Upper plate of a router's vertical axis. From the screw's axis and the plate's underside: two 13 mm shafts end in it, 34 to each side; below hangs a bearing cup (four M3 on a 32 circle) whose 24 mm bearing stands 2 above the datum, with a 22 mm lock nut from height 6. A motor spacer, 56 square, sits on top (M5 on a 47.14 square, dowels 23.5 to each side). A saddle 40 deep, centred 59 behind, carries the plate from below: M4 on 46 x 29, two 4 mm dowels at 13/14.5 and opposite. A fixed cover begins 36 behind, at height 11. A back plate (M3, 31 to each side, 25 behind), side sheets 48.5 out (M3), a chain bracket (two M4), an earth screw and a 5 mm wire sleeve also join it. A jammed cutter loads the screw with 680 N; 800 a year.

The plate is a 97 x 58 body with a tongue, 82 wide, that reaches back over the saddle. Milled from 6061, the body is 12 thick and the tongue 9, so it passes under the cover with 2 mm to spare.

If the tongue alone carried 680 N, 39 mm ahead of the saddle's edge, it would see 680 x 39 over 82 x 9²/6, or 24 N/mm². That is modest.

Shaft seats, dowel holes and a bearing register 2 deep are cut from below in one set-up, so the screw runs parallel to its guides. The shafts' seats are 9.5 deep and blind; an M4 set screw from each side takes out the play. From above, a 26 mm recess clears the lock nut, and a slot 4 wide lets a key reach its locking screws. The saddle's screw heads are sunk 4 mm into the tongue.

The model, in build123d:

```python
"""Top plate."""

from build123d import *

RIGHT = (1, 0, 0)
REAR = (0, 1, 0)
FRONT = (0, -1, 0)
UP = (0, 0, 1)
DOWN = (0, 0, -1)
BASE_L = 520
PLATE_T = 15
FOOT_H = 18
ANGLE_T = 2
END_Z = FOOT_H + ANGLE_T
Y_SCREW_Z = 55
SPAN = 406
UPRIGHT_X = SPAN / 2 + PLATE_T
HEAD_X = 113
X_SCREW_Y, X_SCREW_Z = 508, 275
SADDLE_T = 40
SADDLE_SCREW_PITCH, SADDLE_GRIP, SADDLE_DOWEL = (46, 29), 5, (13, 14.5)
CARRIAGE_W, CARRIAGE_D, CARRIAGE_Z, CARRIAGE_TOP = 97, 58, 198, 368
TOP_T, BOTTOM_T = 12, 10
TONGUE_W, TONGUE_T = 82, 9  # reaches under the top cover
BACK_T = 8
BACK_SCREW_X = 31
SHEET_T, SIDE_COVER_SCREW_Y = 1.5, 455
Z_SCREW_Y = 449
Z_SHAFT_D, Z_SHAFT_X = 13, 34
Z_HEAD = 9
Z_END_ROOM = 0.5
Z_REGISTER = 2  # for the upper fixed bearing
SLIDE_Z = 251
Z_WIRE_HOLE = (-12, 19.5)
Z_WIRE_D = 5
SPACER_H = 36
SPACER_DOWEL_X = 23.5
MOTOR_PITCH = 47.14
MOTOR_FLANGE = 5
FIXED_D, FIXED_W, FIXED_LIP_D = 24, 6, 20  # bearing 7901
LOCK_NUT_ROOM = 26
RETAINER_T = 3
RETAINER_CIRCLE = 32
KEY_SLOT_W = 4
CUP_H = 2 * FIXED_W - Z_REGISTER + RETAINER_T
FLOOR_Z, CEILING_Z = CARRIAGE_Z + BOTTOM_T, CARRIAGE_TOP - TOP_T
CARRIAGE_REAR = Z_SCREW_Y + CARRIAGE_D / 2
CHAIN_RISE = 86
EARTH_X = -262
EARTH_Y = 444
BASE_EARTHS, HEAD_EARTH = [(-65, 50), (-186, 33)], (8, 21)  # HEAD_EARTH is this plate's
ARM_X = -38.5
ARM_SCREW_YS = (462, 474)
ARM_T = 6
RISER_H = 3
CARRIER_Z = END_Z + CHAIN_RISE
ARM_Z = CARRIAGE_TOP + RISER_H
PITCH = {2: 0.4, 3: 0.5, 4: 0.7, 5: 0.8, 6: 1, 8: 1.25}
CORE = {2: 1.6, 3: 2.5, 4: 3.3, 5: 4.2, 6: 5, 8: 6.8}
CLEAR = {2: 2.4, 3: 3.4, 4: 4.5, 5: 5.5, 6: 6.6, 8: 9}
COUNTERBORE = {3: 6, 4: 8, 5: 10, 6: 11}
SINK = {3: 3.5, 4: 4.5, 5: 6, 6: 6.5}
DOWEL_SLIP = 4.05
SIDES = (-1, 1)
ON = (Align.CENTER, Align.CENTER, Align.MIN)
UNDER = (Align.CENTER, Align.CENTER, Align.MAX)
FLIP = Rot(180, 0, 0)


def frame(origin, x_dir, z_dir):
    return Plane(origin, x_dir, z_dir).location


def facing(way, points):
    """Places on a face that looks that way."""
    return [Plane(p, z_dir=way).location for p in points]


def grid(a, b):
    return [(i * a / 2, j * b / 2) for i in SIDES for j in SIDES]


def around(place, circle, start=45):
    """Four places on a bolt circle."""
    return [place * Rot(0, 0, start + 90 * k) * Pos(circle / 2, 0, 0) for k in range(4)]


def sunk(places, depth):
    return [p * Pos(0, 0, -depth) for p in places]


def behind(places, depth):
    """The far ends of through holes, looking the other way."""
    return [p * FLIP for p in sunk(places, depth)]


def on(piece_at, places):
    """Places in the coordinates of the piece that stands at piece_at."""
    return [piece_at.inverse() * p for p in places]


SADDLE_AT = Pos(HEAD_X, X_SCREW_Y, FLOOR_Z)
TOP_AT, BOTTOM_AT, SPACER_AT, SLIDE_AT, CUP_AT = [Pos(HEAD_X, Z_SCREW_Y, z) for z in (CEILING_Z, CARRIAGE_Z, CARRIAGE_TOP, SLIDE_Z, CEILING_Z - CUP_H)]
MOTORS = [frame((-UPRIGHT_X, X_SCREW_Y, X_SCREW_Z), REAR, RIGHT), frame((0, BASE_L, Y_SCREW_Z), DOWN, FRONT), SPACER_AT * frame((0, 0, SPACER_H), RIGHT, DOWN)]
BASE_EARTH_SCREWS = [frame((x, BASE_L, z), UP, REAR) for x, z in BASE_EARTHS]
EARTH_SCREWS = [BASE_EARTH_SCREWS[0], Pos(EARTH_X, EARTH_Y, CARRIER_Z), TOP_AT * Pos(*HEAD_EARTH, TOP_T), BASE_EARTH_SCREWS[1]]  # the third is this plate's; its seat is masked in anodising
MOTOR_SCREWS = [m * Pos(x, y, -MOTOR_FLANGE) * FLIP for m in MOTORS for x, y in grid(MOTOR_PITCH, MOTOR_PITCH)]
CUP_SCREWS = around(CUP_AT * FLIP, RETAINER_CIRCLE)
SADDLE_SCREWS = [p for way, z in ((DOWN, CARRIAGE_Z), (UP, CEILING_Z + TONGUE_T)) for p in facing(way, [(HEAD_X + x, X_SCREW_Y + y, z) for x, y in grid(*SADDLE_SCREW_PITCH)])]
BACK_SCREWS = [p for way, z in ((DOWN, CARRIAGE_Z), (UP, CARRIAGE_TOP)) for p in facing(way, [(HEAD_X + s * BACK_SCREW_X, CARRIAGE_REAR - BACK_T / 2, z) for s in SIDES])]
SIDE_COVER_SCREWS = [p for z in (CARRIAGE_Z + BOTTOM_T / 2, CARRIAGE_TOP - TOP_T / 2) for s in SIDES
                     for p in facing((s, 0, 0), [(HEAD_X + s * (CARRIAGE_W / 2 + SHEET_T), SIDE_COVER_SCREW_Y, z)])]
ARM_SCREWS = [Pos(HEAD_X + ARM_X, y, ARM_Z + ARM_T) for y in ARM_SCREW_YS]
SHAFT_SET_SCREWS = [TOP_AT * frame((s * CARRIAGE_W / 2, 0, Z_HEAD / 2), UP, (s, 0, 0)) for s in SIDES]
SADDLE_DOWELS = [SADDLE_AT * end * Rot(0, 0, turn) * Pos(SADDLE_DOWEL) for end in (FLIP, Pos(0, 0, CEILING_Z - FLOOR_Z)) for turn in (0, 180)]
SPACER_DOWELS = [SPACER_AT * Pos(s * SPACER_DOWEL_X, 0, 0) * FLIP for s in SIDES]


def bore(d, depth, places):
    with Locations(*places):
        Cylinder(d / 2, depth, align=UNDER, mode=Mode.SUBTRACT)


def seat(d, depth, places, lead=0.5):
    """A bore with a lead-in."""
    bore(d, depth, places)
    with Locations(*places):
        Cone(d / 2, d / 2 + lead, lead, align=UNDER, mode=Mode.SUBTRACT)


def drilled(d, depth, places):
    """A blind hole that ends in the drill's point."""
    bore(d, depth, places)
    with Locations(*behind(places, depth)):
        Cone(d / 2, 0, 0.3 * d, align=ON, mode=Mode.SUBTRACT)


def tapped(m, depth, places):
    drilled(CORE[m], depth + 2 * PITCH[m], places)
    bore(m, depth, places)


def counterbored(m, depth, places, sink=None):
    bore(CLEAR[m], depth, places)
    bore(COUNTERBORE[m], sink or SINK[m], places)


def carriage_outline():
    """The plate's outline, with the tongue that reaches under the cover to the saddle."""
    with BuildSketch() as outline:
        Rectangle(CARRIAGE_W, CARRIAGE_D)
        Rectangle(TONGUE_W, X_SCREW_Y + SADDLE_T / 2 - Z_SCREW_Y, align=(Align.CENTER, Align.MIN))
        fillet([outline.vertices().sort_by_distance((s * TONGUE_W / 2, CARRIAGE_D / 2, 0))[0] for s in SIDES], 3.5)
    return outline.sketch


with BuildPart() as plate:
    extrude(carriage_outline(), amount=TOP_T)
    with Locations((0, CARRIAGE_D / 2, TONGUE_T)):
        Box(CARRIAGE_W, CARRIAGE_D, TOP_T, align=(Align.CENTER, Align.MIN, Align.MIN), mode=Mode.SUBTRACT)
    seat(FIXED_D, Z_REGISTER, [FLIP])  # the upper bearing 7901 centres the cup
    bore(FIXED_LIP_D, TOP_T, [FLIP])
    bore(LOCK_NUT_ROOM, TOP_T - Z_REGISTER - RETAINER_T, [Pos(0, 0, TOP_T)])
    with Locations((0, 0, TONGUE_T)):
        Box(KEY_SLOT_W, CARRIAGE_D, TOP_T, align=(Align.CENTER, Align.MIN, Align.MIN), mode=Mode.SUBTRACT)
    seat(Z_SHAFT_D, Z_HEAD + Z_END_ROOM, [Pos(s * Z_SHAFT_X, 0, 0) * FLIP for s in SIDES])
    bore(4, CARRIAGE_W / 2 - Z_SHAFT_X, on(TOP_AT, SHAFT_SET_SCREWS))
    seat(DOWEL_SLIP, TOP_T, on(TOP_AT, behind(SADDLE_DOWELS[2:], 0) + sunk(SPACER_DOWELS, -TOP_T)), 0.3)
    bore(5, TOP_T, on(TOP_AT, sunk(MOTOR_SCREWS[8:], MOTOR_FLANGE + SPACER_H)))
    bore(3, TOP_T, on(TOP_AT, sunk(CUP_SCREWS, CUP_H)))
    counterbored(4, TONGUE_T, on(TOP_AT, SADDLE_SCREWS[4:]), TONGUE_T - SADDLE_GRIP)
    counterbored(3, TOP_T, on(TOP_AT, BACK_SCREWS[2:]))
    tapped(3, 7.5, on(TOP_AT, sunk(SIDE_COVER_SCREWS[2:], SHEET_T)))
    seat(Z_WIRE_D, TOP_T, [Pos(*Z_WIRE_HOLE, TOP_T)])
    bore(4, TOP_T, on(TOP_AT, EARTH_SCREWS[2:] + sunk(ARM_SCREWS, ARM_T + RISER_H)))

result = plate.part
```
